Beside a robot's turret sits a tray full of cable plugs, with a service opening in its flat roof. This part closes the opening.

- Opening: 44 × 126 mm, corners of 10 mm radius.
- Roof: four M4 threads, 8 mm deep, on a 62 × 146 mm rectangle about the opening's centre. On one long side the roof ends 42 mm from that centre.
- A fitter may lean on it with 300 N in the middle.
- Dust and weld spatter fall on it. It comes off for service.
- 200 a year.

A flat plate does this job, so there is nothing to fold. I cut it from 1.9 mm S235 by laser, holes included, and powder coat it; spatter would burn through a plastic lid.

It measures 78 × 166 mm. That puts 8 mm or more between each screw's centre and the edge, overlaps the opening by 17 mm or more, and stays 3 mm inside the roof's end. The corners are rounded by 8 mm.

Leaning on it bends the plate across the 44 mm gap. Taking a strip as wide as the gap, 300 × 44/4 = 3,300 N mm over 44 × 1.9²/6 = 26.5 mm³ gives 125 MPa, about half of the steel's yield. Four 4.5 mm holes let M4 screws find their threads.

The part in FreeCAD (millimetres):

```python
"""Tray lid."""

import FreeCAD as App
import Part
from FreeCAD import Vector

CLEAR = 4.5  # M4


def corners(w, h, x=0, y=0):
    return [(x + i * w / 2, y + j * h / 2) for i, j in ((-1, -1), (1, -1), (1, 1), (-1, 1))]


def rounded_box(w, h, r, height):
    box = Part.makeBox(w, h, height, Vector(-w / 2, -h / 2, 0))
    upright = [e for e in box.Edges if e.BoundBox.ZLength > height / 2]
    return box.makeFillet(r, upright)


TURRET_LID_THREADS = corners(62, 146)
SHEET_T = 1.9
LID_HOLES = [Part.makeCylinder(CLEAR / 2, SHEET_T, Vector(x, y, 0)) for x, y in TURRET_LID_THREADS]

lid = rounded_box(78, 166, 8, SHEET_T)
lid = lid.cut(LID_HOLES)

result = lid
Part.show(result)
```
